The white shin of a toy's left leg is a loose-looking bell over the shoe, in two halves that meet at x = 0, and this is the outer one; the origin is on the floor under the foot, with x outward, y back and z up. It must sit firmly on a leg bar, 8.5 wide at its back, 8.26 at its front and 10 deep, at x -2 and turned 3 degrees to the foot, which has two collars 1.7 mm apart around z 29.7, and it must leave free the toe of a shoe that is 63 long, 33 wide and 25.7 high and reaches from y -35 to 28. Shin, shoe and bar move as one, children grip it by hand, and the yearly number is 100,000.

The bar is the only firm thing inside, so the shin hangs on it. A shelf 1.5 mm thick sits between the bar's collars and fixes the height, and the opening in the shelf closes on the bar's sides and sets the 3 degree turn. Two bosses at shelf height, in front of and behind the bar, take screws from the inner half, so the halves close round the bar. As drawn they don't clamp it: the closed opening is 8.54 mm wide all along, and the bar tapers from 8.5 to 8.26, so the shin can turn on it by up to 0.9 degrees. Before it is made, the sides of the opening in both halves must follow the bar's taper and stand 0.03 mm inside its faces.

I mould it in ABS with a 1.4 mm wall, pulled along x. The inside is cut back to leave a gap to the shoe, so the two shells don't rub or fight over their position.

An arch leaves the toe free. Along it the wall turns inward and closes on the shoe, so one doesn't look into a hollow shell. The top is cut on a slant and rises to a peak on the outer side. A stepped round boss decorates the ankle; it is hollowed from behind by 0.5 mm, which brings the wall at its middle from 2.4 down to 1.9 mm. Both steps are still 0.5 mm thicker than the wall around them, enough for a faint sink mark, so before it is made the hollow must be stepped too: 0.5 mm deep out to a radius of 8, and 1 mm deep out to 5.5.

The model, in CadQuery:

```python
"""Left shin outer."""

import cadquery as cq
from math import atan2, copysign, cos, hypot, pi, radians, sin, sqrt, tan

# the robot faces -Y; +X is its left
WALL, DRAFT, LEAN = 1.5, 0.7, 2  # thickness of the shelf; draft of ribs, bosses and holes; draft of the skin at its seam
RELIEF = 0.5  # height of each step of the ankle boss
LEAD_IN = 0.3  # chamfer on bores and shaft ends
PILOT_D = 1.9
BOSS_R, SPIGOT = 2.3, 0.8
BAR_X = 20
BAR_W = 8.5
BAR_D = 10
FOOT_X = 22
TOE_OUT = 3
SHOE = [(0, -34.5, 27.5, 16.2, 3.4), (7, -34.5, 27.5, 16.2, 3.4), (13, -34, 27.2, 16, 3.3), (18.5, -31.8, 26.2, 14.8, 3.1), (22.5, -27.5, 23, 12.3, 2.9),
        (24.7, -22, 18, 9, 2.7), (25.7, -15, 12, 4.5, 2.5)]
SHOE_SHELF_Z = 17.7
SHIN = [(4, -27, 30.5, 19.3, 19.5, 3.2), (14, -27, 31, 19.5, 22.8, 3), (22, -23, 28.5, 19, 21.8, 2.8), (30, -17.5, 22.5, 17.8, 17.3, 2.5),
        (38, -12.8, 15, 16, 13, 2.3), (48, -9, 10, 14, 8.5, 2.2)]
SHIN_LOW = 5.6
SHIN_SHELF_Z = 29.7
SHIN_SCREWS = [-9.2, 9.4]
SHIN_LIP = 1.1
SHOE_GAP = 0.7
SHIN_WALL = 1.4
SHIN_ARCH = [(-3, 0, 0), (-9, 17, 20), (-17.5, 25.9, 6), (-40, 26.6, 0), (-40, 0, 0)]  # y, z, radius
SHIN_TOP = [(-30, 29, 0), (-11, 33.6, 20), (1, 38.8, 20), (25, 56, 0), (-30, 56, 0)]  # x, z, radius
SHIN_TONGUE = [(-9.5, 20, 0), (-7.5, 32, 3), (8, 36.5, 4), (9.5, 20, 0)]
ANKLE_AT, ANKLE_STEPS, PEAK_SLOT = (3, 15.5), (8.5, 6), (-4.5, 40.5, 4, 1.3)
BAR_END = SHOE_SHELF_Z - WALL - 0.8


def post(radius):
    """A round post on the ankle."""
    return cq.Workplane("YZ", origin=(2, *ANKLE_AT)).circle(radius).extrude(30)


def rib(at, size, length, draft=DRAFT):
    """A rectangular section (y, z) that starts at a point and widens along X by the draft."""
    grow = 2 * abs(length) * tan(radians(draft))
    return (
        cq.Workplane("YZ", origin=at)
        .rect(*size)
        .workplane(offset=length)
        .rect(size[0] + grow, size[1] + grow)
        .loft(ruled=True)
    )


def outline(sketch, corners, grow=0):
    """A closed wire through corners (x, y, radius), grown all round."""
    points = [cq.Vector(x, y) for x, y, _ in corners]
    turn = copysign(1, sum(a.cross(b).z for a, b in zip(points, points[1:] + points[:1])))
    ends = []
    for k, (point, corner) in enumerate(zip(points, corners)):
        a, b = (point - points[k - 1]).normalized(), (points[(k + 1) % len(points)] - point).normalized()
        bend = turn * atan2(a.cross(b).z, a.dot(b))
        out = (a + b).normalized().cross(cq.Vector(0, 0, 1)) * turn
        point = point + out * (grow / cos(bend / 2))
        radius = max(corner[2] + grow * copysign(1, bend), 0.2) if corner[2] else 0
        reach = radius * abs(tan(bend / 2))
        middle = point - out * copysign(radius / cos(bend / 2) - radius, bend) if radius else None
        ends.append((point - a * reach, middle, point + b * reach))
    sketch = sketch.moveTo(ends[-1][2].x, ends[-1][2].y)
    for start, middle, end in ends:
        sketch = sketch.lineTo(start.x, start.y)
        if middle is not None:
            sketch = sketch.threePointArc(middle, end)
    return sketch.close()


def slot(sketch, x, y, length, width):
    """A level slot with round ends."""
    return outline(sketch, [(x + i * length / 2, y + j * width / 2, 0.45 * width) for i, j in ((1, 1), (-1, 1), (-1, -1), (1, -1))])


def running(steps):
    """The running total of the steps, from 0."""
    run = [0]
    for step in steps:
        run.append(run[-1] + step)
    return run


def place(run, at):
    """How many of the running totals have been reached."""
    return sum(r <= at for r in run)


def eased(rows, count=240):
    """Many rows on curves that pass through the given ones and never overshoot them."""
    steps = [hypot(b[0] - a[0], max(abs(v - u) for u, v in zip(a[1:4], b[1:4]))) for a, b in zip(rows, rows[1:])]
    rates = [[(v - u) / h for u, v in zip(a, b)] for a, b, h in zip(rows, rows[1:], steps)]
    slopes = [rates[0], *([2 * p * q / (p + q) if p * q > 0 else 0 for p, q in zip(a, b)] for a, b in zip(rates, rates[1:])), rates[-1]]
    run, out = running(steps), []
    for i in range(count + 1):
        k = min(place(run, run[-1] * i / count), len(steps)) - 1
        t, h = (run[-1] * i / count - run[k]) / steps[k], steps[k]
        out.append([(1 + 2 * t) * (1 - t) ** 2 * a + t * (1 - t) ** 2 * h * p + t * t * (3 - 2 * t) * b + t * t * (t - 1) * h * q
                    for a, b, p, q in zip(rows[k], rows[k + 1], slopes[k], slopes[k + 1])])
    return out


def spaced(rows, count):
    """count + 1 rows at even steps along the given ones."""
    run = running(hypot(*(v - u for u, v in zip(a[:4], b[:4]))) for a, b in zip(rows, rows[1:]))
    spots = [(min(place(run, run[-1] * i / count), len(rows) - 1), run[-1] * i / count) for i in range(count + 1)]
    return [[u + (v - u) * (s - run[k - 1]) / (run[k] - run[k - 1]) for u, v in zip(rows[k - 1], rows[k])] for k, s in spots]


def half_section(z, low, high, depth, fullness, past, slope):
    """Half a rounded section: low to high along the seam and depth along X. It starts a little past the seam."""
    lean = tan(radians(LEAN)) * depth
    turns = [k * pi / 200 for k in range(201)]
    rise = [sin(t) ** (2 / fullness) if 0 < k < 200 else 0 for k, t in enumerate(turns)]
    fine = [((low + high) / 2 + ((high - low) / 2 - lean * r) * copysign(abs(cos(t)) ** (2 / fullness), cos(t)), (depth + past) * r - past)
            for t, r in zip(turns, rise)]
    points = [cq.Vector(v, u, z + slope * v) for u, v in spaced(fine, 12)]
    reach = (points[1] - points[0]).Length
    ways = [cq.Vector(way * depth, -lean, way * depth * slope).normalized() * reach for way in (1, -1)]
    curve = cq.Edge.makeSpline(points, tangents=ways, parameters=list(range(13)), scale=False)
    return cq.Wire.assembleEdges([curve, cq.Edge.makeLine(points[-1], points[0])])


def half_body(rows, inset, count):
    """One side of a sculpted body, lofted through rows (z, low, high, depth, fullness).
    An inset gives the surface that far under the skin (over it, if negative)."""
    fine = eased(rows)
    if inset:
        way, moved = copysign(1, inset), []
        for z, *_, fullness in fine:
            near = [(r, sqrt(inset ** 2 - (r[0] - z) ** 2)) for r in fine if abs(r[0] - z) < abs(inset)]
            moved.append([z, *(side * way * min(side * way * r[i] - d for r, d in near) for i, side in ((1, -1), (2, 1), (3, 1))), fullness])
        fine = moved
    low, high = rows[0][0], rows[-1][0]  # the sections slope a little, which drafts the flat ends
    sections = [half_section(*r, 0.8 + inset / 4, tan(radians(DRAFT)) * (low + high - 2 * r[0]) / (high - low)) for r in spaced(fine, count)]
    return cq.Workplane(obj=cq.Solid.makeLoft(sections))


def turned(at, profile):
    """A body turned about X from a profile (x, radius)."""
    return cq.Workplane("XY", origin=at).polyline(profile).close().revolve(360, (0, 0), (1, 0))


def screw_boss(meet):
    """The boss that a screw cuts its thread in, and its pilot hole."""
    widen = tan(radians(DRAFT))
    lead = LEAD_IN / (1 - widen)
    boss = turned(meet, [(0, 0), (0, BOSS_R - LEAD_IN), (lead, BOSS_R + lead * widen), (40, BOSS_R + 40 * widen), (40, 0)])
    bore = PILOT_D / 2
    hole = turned(meet, [(0, 0), (0, bore + LEAD_IN), (lead, bore - lead * widen), (30, bore - 30 * widen), (30, 0)])
    return boss, hole


def bar_seat():
    """The opening in shoe and shin that grips the bar, which stands square while the foot is toed out."""
    flats = (
        cq.Workplane("XY")
        .box(BAR_W + 0.04, 20, 40, centered=(True, True, False))
        .translate((BAR_X - FOOT_X, 0, BAR_END - 1))
        .rotate((0, 0, 0), (0, 0, 1), -TOE_OUT)
    )
    y = (FOOT_X - BAR_X) * sin(radians(TOE_OUT))
    return flats.intersect(rib((8, y, 35), (BAR_D + 0.4, 50), -16))


def shin_body(inset=0):
    return half_body([(z, front, back, outer, n) for z, front, back, _, outer, n in SHIN], inset, 14)


def shin_arch(grow, draft):
    """The arch over the toe, drafted along the pull."""
    ends = [outline(cq.Workplane("YZ", origin=(x, 0, 0)), SHIN_ARCH, grow + x * tan(radians(draft))).val() for x in (-2, 30)]
    return cq.Workplane(obj=cq.Solid.makeLoft(ends, True))


middle, room = shin_body(WALL / 2), shin_body(SHIN_WALL)

shin = shin_body()
tongue = outline(cq.Workplane("XZ", origin=(0, -2, 0)), SHIN_TONGUE).extrude(60)
shin = shin.union(tongue.intersect(shin_body(-0.25)))

# a stepped boss on the ankle, hollowed behind, and a slot under the peak
for k, radius in enumerate(ANKLE_STEPS, 1):
    shin = shin.union(post(radius).intersect(shin_body(-k * RELIEF)))
shin = shin.cut(post(ANKLE_STEPS[1] + 0.5).intersect(shin_body(SHIN_WALL - RELIEF)))
peak_slot = slot(cq.Workplane("YZ", origin=(2, 0, 0)), *PEAK_SLOT).extrude(60)
shin = shin.cut(peak_slot.cut(shin_body(0.45)))

# Along the arch the wall turns in and closes on the shoe
shin = (
    shin.cut(room.cut(shin_arch(SHIN_LIP, DRAFT * 3)))
    .cut(shin_arch(0, DRAFT))
    .cut(cq.Workplane("XY").box(300, 600, 600).translate((-150, 0, 0)))
    .cut(half_body(SHOE, -SHOE_GAP, 18))
)

shin = shin.union(rib((0, 0, SHIN_SHELF_Z), (60, WALL), 25).intersect(middle))
for y in SHIN_SCREWS:
    boss, hole = screw_boss((-SPIGOT, y, SHIN_SHELF_Z))
    shin = shin.union(boss.intersect(middle)).cut(hole.intersect(room))

# What is cut from the shin's bell: the slanted top and the bottom
shin = (
    shin.cut(bar_seat())
    .cut(outline(cq.Workplane("XZ"), SHIN_TOP).extrude(40, both=True))
    .cut(rib((-1, 0, 0), (100, 2 * SHIN_LOW), 40, 1))
)

result = shin
```
